This piece keeps a pool cleaner's wheel on its fixed axle, and a shop must be able to pry it off and use it again. Depths are from the axle's outer end. The axle's bore is 6.6 mm across near its mouth, narrows to 6.2 mm at 23.4 mm deep, and there steps out to 7.4 mm.

The inner ring of the wheel's bearing, 16.4 mm across, ends flush with the axle and doesn't turn. Around it the wheel's cover turns, with a round recess 32.6 mm across whose floor stands 1 mm above the axle's end and whose rim stands 2.5 mm above it; openings in that floor should be hidden. A notch 6 mm wide slopes through the rim down to the floor, to let a screwdriver in. The wheel may pull outward with 50 N. It works in water and sun, and 100,000 are needed a year.

Cap, stop and snap are one acetal moulding, since acetal springs back after many openings. The grade must be UV-stabilised, as plain acetal chalks and cracks in the sun.

A 6 mm stem goes down the bore and ends in two prongs. Their barbs, 7.2 mm across, open behind the step and catch by 0.5 mm on each side. The prongs are 1.65 mm thick and 9 mm long up to the barbs. The barbs' corners meet the round bore first, so each prong must close by 0.62 mm to pass it, which strains it by about 1.9 %. The barbs' backs slope, so they let go at an estimated 70 N: above the wheel's 50 N, yet within reach of a screwdriver under the cap.

A pad 13 mm across faces the bearing's inner ring with 0.3 mm of play. It touches only what stands still. The cap is 32 mm across, fills the recess and covers its openings. It is drawn 0.33 to 0.4 mm off the turning floor, but a wheel that pulls outward takes up the pad's play first, and less than 0.1 mm is left. The bearing's own end play can use that up, and the cap then rubs; its underside must be raised by 0.3 mm before it is made.

Grooves cut the stem down to a 2 mm web, so that it cools no later than the cap. The cap is slightly domed. With the pad it is up to 3.8 mm thick, against 1.5 mm at its edge, so its middle cools last and may sink a little.

The model, in FreeCAD:

```python
"""Wheel clip. z runs outward along the axle, whose outer end is at z = 14.5 (HUB_Z1)."""

import math
import FreeCAD as App
import Part
from FreeCAD import Vector

PLAY = 0.2  # of a moulded running fit
HUB_Z1 = 14.5
TRIM_Z = 18
CAP_R, CAP_SEAT_Z = 16, 15.5
STEM_D, CATCH_Z, PRONG_L = 6, -9, 9


def outline(corners, y=0):
    """A closed wire through corners (x, z) or (x, z, radius), in the plane at y."""
    points = [Vector(c[0], y, c[1]) for c in corners]
    turns = []
    for k, (point, corner) in enumerate(zip(points, corners)):
        if len(corner) < 3:
            turns.append((point, None, point))
            continue
        radius = corner[2]
        back = (points[k - 1] - point).normalize()
        on = (points[(k + 1) % len(points)] - point).normalize()
        half = back.getAngle(on) / 2
        leg = radius / math.tan(half)
        middle = point + (back + on).normalize() * (radius / math.sin(half) - radius)
        turns.append((point + back * leg, middle, point + on * leg))
    edges = []
    for k, (start, middle, end) in enumerate(turns):
        if middle is not None:
            edges.append(Part.Arc(start, middle, end).toShape())
        edges.append(Part.LineSegment(end, turns[(k + 1) % len(turns)][0]).toShape())
    return Part.Wire(edges)


def turned(corners):
    """A half section (radius, z) turned about z."""
    return Part.Face(outline(corners)).revolve(Vector(0, 0, 0), Vector(0, 0, 1), 360)


stem, nose = STEM_D / 2, CATCH_Z - 4


def slit(half, top, start, end, draft=1):
    """A slit with a rounded top, along y from start to end; it narrows toward the end by the draft."""
    sections = []
    for y, inset in ((start, 0), (end, abs(end - start) * math.tan(math.radians(draft)))):
        x, z0, z1, radius = half - inset, nose - 1 + inset, top - inset, 1 - inset
        sections.append(outline([(-x, z0), (x, z0), (x, z1, radius), (-x, z1, radius)], y))
    return Part.makeLoft(sections, True, True)


# domed cap, a pad that bears on the bearing's inner ring, and the stem; its barbs hold 70 N and then let go, so that it can be pried off
clip = turned([(0, TRIM_Z + 0.5), (6, TRIM_Z + 0.5, 40), (CAP_R, TRIM_Z - 0.6, 0.8), (CAP_R, CAP_SEAT_Z + 0.4, 0.4), (7, CAP_SEAT_Z), (6.6, HUB_Z1 + 0.3), (stem, HUB_Z1 + PLAY),
               (stem, CATCH_Z), (stem + 0.6, CATCH_Z - 0.28), (stem + 0.6, CATCH_Z - 1), (stem - 0.6, nose), (0, nose)])

# the stem is grooved down to a web, and its end is slit into two prongs
for side in (-1, 1):
    clip = clip.cut(slit(1.2, CAP_SEAT_Z + 0.2, side * CAP_R, side))
clip = clip.cut([slit(1.35, CATCH_Z + PRONG_L, side * 4, 0) for side in (-1, 1)])

# flats on the barbs, so that they pass the axle's bore when the prongs close
for y in (-5, 2):
    clip = clip.cut(Part.makeBox(10, 3, CATCH_Z + 0.5 - (nose - 1), Vector(-5, y, nose - 1)))

result = clip.removeSplitter()
Part.show(result)
```
